A steel bar, 50 high and 10 thick, slides sideways through a welding carriage and carries a torch. Guide it. Datum: the bar's middle on the carriage's centre line; x along the bar, y to the rear, z up.

- Bar: module 1 teeth along its lower edge. In front, 4 mm of thickness is cut back to a smooth face at z -22.
- Pinion: 20 across, 10 mm shaft along y, z -33.
- Load: 30 N, up to 345 mm from the centre line and 185 mm in front.
- Below: two pillars at x ±40, top z -47, M8 screws reaching 19 mm in.
- Above: hood roof at z 46.5, M8 screw at x 50, M6 lock screw at x -50.
- Front: circuit board on M3 stand-offs, x ±45, z -35 and 31.
- Rear: a cover whose rib reaches y 5.05, M5 at (±65, ±36) and (0, 36).

Dusty, hand-moved, 300 a year.

The load twists the bar by 30 N x 185 mm = 5.6 N m, so the guide needs height, and bends it, so it needs length. I make it 150 mm long, which leaves 30 N x 270 mm = 8.1 N m at its end, and hold the bar over nearly its whole height, with 0.1 mm of play in height and in thickness.

The bar must not ride on its teeth. A ledge at z -22 carries the smooth face, and behind it the channel is 3.5 mm deeper, so the teeth hang 0.5 mm clear. The channel is open to the rear, where the cover closes it; so one set-up mills channel, ledge and the 22 mm pinion pocket in line. Both ends flare by 1 mm.

The block is 24 mm thick and fills the height from pillars to roof, which lets it support the hood and carry the board as well. Aluminium 6061 mills quickly and takes the threads directly. Hard anodising gives the steel bar a wear-resistant face to slide on.

CAD program (CadQuery, mm):

```python
"""Arm guide."""

import math
import cadquery as cq

PITCH = {3: 0.5, 4: 0.7, 5: 0.8, 6: 1, 8: 1.25, 10: 1.5}
TAP_DRILL = {3: 2.5, 4: 3.3, 5: 4.2, 6: 5, 8: 6.8, 10: 8.5}
STANDOFF = (5.5, 10, 6)
BODY_H = 150
SHEET = 1.5
CEILING = BODY_H - SHEET
BOARD, BOARD_Z = (100, 76, 1.6), -2  # it stands upright on the arm guide, clear of the floor
BOARD_HOLES = [(sx * (BOARD[0] / 2 - 5), sy * (BOARD[1] / 2 - 5)) for sx in (-1, 1) for sy in (-1, 1)]
PILLAR_X = 40
ARM_Z = 102
ARM_H = 50
ARM_T = 10
RACK_MODULE = 1
PINION_TEETH = 18
RACK_LAND, RACK_CLEAR = (4, 3), 0.5  # a rebate in front of the teeth is the face that the arm slides on; the teeth hang clear
LEDGE_Y, LEDGE_Z = RACK_LAND[0] - ARM_T / 2 - RACK_CLEAR, RACK_LAND[1] - ARM_H / 2
PINION_Z = -ARM_H / 2 + RACK_MODULE * (1 - PINION_TEETH / 2)
PINION_D = 10
PINION_ROOM = 22
GUIDE_X = 75
GUIDE_Y = 12
GUIDE_Z = (-47, CEILING - ARM_Z)
GUIDE_PLAY = 0.1
COVER_SCREWS = [(x, z) for x in (-65, 65) for z in (-36, 36)] + [(0, 36)]
LOCK_X = 50


def tan(degrees):
    return math.tan(math.radians(degrees))


def tapped(places, d, depth):
    """Tapped holes with their drill points, down from each of the places."""
    r = TAP_DRILL[d] / 2
    bottom = -(depth + 3 * PITCH[d])
    hole = (
        cq.Workplane("XZ")
        .polyline([(0, 0), (d / 2, 0), (d / 2, -depth), (r, -depth), (r, bottom), (0, bottom - r / tan(59))])
        .close()
        .revolve(360, (0, 0), (0, 1))
        .val()
    )
    return places.eachpoint(lambda loc: hole.moved(loc), True)


roof = ARM_H / 2 + GUIDE_PLAY
guide = (
    cq.Workplane("XY")
    .box(2 * GUIDE_X, 2 * GUIDE_Y, GUIDE_Z[1] - GUIDE_Z[0])
    .translate((0, 0, (GUIDE_Z[0] + GUIDE_Z[1]) / 2))
)

for floor, y in ((-ARM_H / 2 - RACK_CLEAR, LEDGE_Y), (LEDGE_Z, -(ARM_T + GUIDE_PLAY) / 2)):
    # the channel, flared at both ends: room for the teeth, then the ledge that carries the arm
    right = [(GUIDE_X - 1, floor), (GUIDE_X, floor - 1), (GUIDE_X, roof + 1), (GUIDE_X - 1, roof)]
    left = [(-x, z) for x, z in reversed(right)]
    channel = cq.Workplane("XZ", origin=(0, GUIDE_Y, 0)).polyline(right + left).close().extrude(GUIDE_Y - y)
    guide = guide.cut(channel)

pinion_room = (
    cq.Workplane("XZ", origin=(0, GUIDE_Y, PINION_Z)).circle(PINION_ROOM / 2).extrude(GUIDE_Y - LEDGE_Y)
)
pinion_bore = (
    cq.Workplane("XZ", origin=(0, LEDGE_Y, PINION_Z)).circle(PINION_D / 2).extrude(GUIDE_Y + LEDGE_Y)
)
pinion_lead = cq.Solid.makeCone(
    PINION_D / 2 + 0.3, PINION_D / 2, 0.3, cq.Vector(0, LEDGE_Y, PINION_Z), cq.Vector(0, -1, 0)
)
guide = guide.cut(pinion_room).cut(pinion_bore).cut(cq.Workplane(obj=pinion_lead))

board_face = cq.Workplane("XZ", origin=(0, -GUIDE_Y, BOARD_Z))
guide = guide.cut(tapped(board_face.pushPoints(BOARD_HOLES), 3, STANDOFF[2] + 1))

cover_face = cq.Workplane("ZX", origin=(0, GUIDE_Y, 0))
guide = guide.cut(tapped(cover_face.pushPoints([(z, x) for x, z in COVER_SCREWS]), 5, 12))

pillars = (
    cq.Workplane("XY", origin=(0, 0, GUIDE_Z[0]))
    .pushPoints([(s * PILLAR_X, 0) for s in (-1, 1)])
    .circle(8 / 2)
    .extrude(LEDGE_Z - GUIDE_Z[0])
)
guide = guide.cut(pillars)

for d, x in ((6, -LOCK_X), (8, LOCK_X)):
    guide = guide.cut(cq.Workplane("XY", origin=(x, 0, roof)).circle(d / 2).extrude(GUIDE_Z[1] - roof))

result = guide
```
